A 310 ml glue cartridge stands upright in an air-filled holder. Your part is the holder's barrel, between a fixed foot and a cap that the operator unscrews by hand at every reload.

Heights are from the shoulder in the foot on which the barrel stands:
- The foot has a female M55 × 1.5 thread from 0 to 20 mm; that joint stays closed.
- The cap has a female M55 × 1.5 thread whose mouth is at 166 mm. Its flat gasket, 51 × 55 mm, seals on the barrel's upper end at 177 mm.
- The cartridge is 49.5 mm in diameter and reaches from −21 to 194 mm. It must slide in freely, with air all round it.

The holder must stand 9 bar. It gets handled and wiped with solvent. Quantity: 300 a year.

Drawn 6061-T6 tube of 55 × 51 mm already has the right outside for the threads and the right inside for the cartridge, with 0.75 mm of air all round. So I cut it to 177 mm, thread both ends and anodise it black.

The lower thread is 22 mm long, 2 mm more than the foot's, so the tube reaches its shoulder. The upper one is 14 mm for 11 mm of engagement, about seven turns of the cap. The cartridge then stands 17 mm proud for the fingers.

The weakest place is under the thread, where about 1.08 mm of wall is left. At 9 bar it sees 0.9 × 51 / (2 × 1.08) = 21 MPa, far below the metal's yield. Chamfers of 0.9 mm start the threads and leave a flat rim 1.1 mm wide to press on the gasket.

CAD program (OpenSCAD, mm):

```openscad
// Holder tube. M55 x 1.5 at both ends; the lower one is set in the foot with thread sealant.

$fn = 96;

HOLDER_Z = 453;
CARTRIDGE_L = 215;
CARTRIDGE_PROUD = 17;
HOLDER_FLOOR = 3;
CARTRIDGE_Z = HOLDER_Z + HOLDER_FLOOR;
TUBE_D = 55;
TUBE_BORE = 51;
TUBE_CHAMFER = 0.9;
TUBE_ZS = [477, CARTRIDGE_Z + CARTRIDGE_L - CARTRIDGE_PROUD];

TUBE_L = TUBE_ZS[1] - TUBE_ZS[0];

module tube() {
    rotate_extrude()
        polygon([
            [TUBE_BORE / 2, 0],
            [TUBE_D / 2 - TUBE_CHAMFER, 0],
            [TUBE_D / 2, TUBE_CHAMFER],
            [TUBE_D / 2, TUBE_L - TUBE_CHAMFER],
            [TUBE_D / 2 - TUBE_CHAMFER, TUBE_L],
            [TUBE_BORE / 2, TUBE_L]
        ]);
}

tube();
```
